A distance sensor in the robot's chest needs a dark, tidy cover plate. The chest has a recess with round ends, 50.3 x 25.3 mm at its flat floor; take the middle of that floor as datum. The floor is open behind except for a ledge about 2 mm wide all round. The sensor's two lenses are 16 mm in diameter, 12 mm to each side of the middle, and stand 1.4 mm forward of the floor. Nothing may lie in front of them, because any pane bends and reflects their beams. They should still be guarded from a flat hand. The plate carries no load beyond a push with a finger, and is wiped clean often. 300 are needed each year.

Since nothing may cover the lenses, the plate is a mask with two holes. It can be opaque and flat, so it is cut by laser from 2 mm black acrylic sheet. That needs no tool, and the laser leaves a smooth edge. It also leaves stress in that edge, which would craze under alcohol wipes. So the cut plates are annealed at 80 °C for two hours and cooled slowly, and are wiped with soapy water, not alcohol.

Thickness follows from the lenses. They stand 1.4 mm into the plate, so a 2 mm sheet ends 0.6 mm in front of them and keeps a flat hand off the optics. A 1 mm sheet would leave them standing proud.

The holes are 17 mm wide, half a millimetre clear round each lens. That leaves 7 mm between them and 4 mm at the long sides, enough for sheet that is only pushed by a finger. The outline of 50 x 25 mm drops into the recess with 0.15 mm all round, and is taped to the ledge.

The model, in FreeCAD:

```python
"""Sensor window."""

import FreeCAD as App
import Part
from FreeCAD import Vector


def rod(d, start, end, d_end=None):
    """A cylinder, or a cone, between two points."""
    way = end - start
    if d_end:
        return Part.makeCone(d / 2, d_end / 2, way.Length, start, way)
    return Part.makeCylinder(d / 2, way.Length, start, way)


def pill(a, b, width):
    """A slot with round ends about the points a and b."""
    a, b = Vector(*a), Vector(*b)
    along = (b - a).normalize() * (width / 2)
    side = Vector(-along.y, along.x, 0)
    return Part.Face(Part.Wire([
        Part.LineSegment(a - side, b - side).toShape(),
        Part.Arc(b - side, b + along, b + side).toShape(),
        Part.LineSegment(b + side, a + side).toShape(),
        Part.Arc(a + side, a - along, a - side).toShape(),
    ]))


def drill(part, places, d, depth, above=0.0):
    """A hole down from each place, in the part being built."""
    return part.cut([rod(d, p + Vector(0, 0, above), p - Vector(0, 0, depth)) for p in places])


WINDOW = (50, 25)
WINDOW_T = 2


def window_outline(grow):
    half = (WINDOW[0] - WINDOW[1]) / 2
    return pill((-half, 0, 0), (half, 0, 0), WINDOW[1] + 2 * grow)


window = window_outline(0).extrude(Vector(0, 0, WINDOW_T))
window = drill(window, [Vector(s * 12, 0, WINDOW_T) for s in (1, -1)], 17, WINDOW_T)  # the lidar's two lenses

result = window
Part.show(result)
```
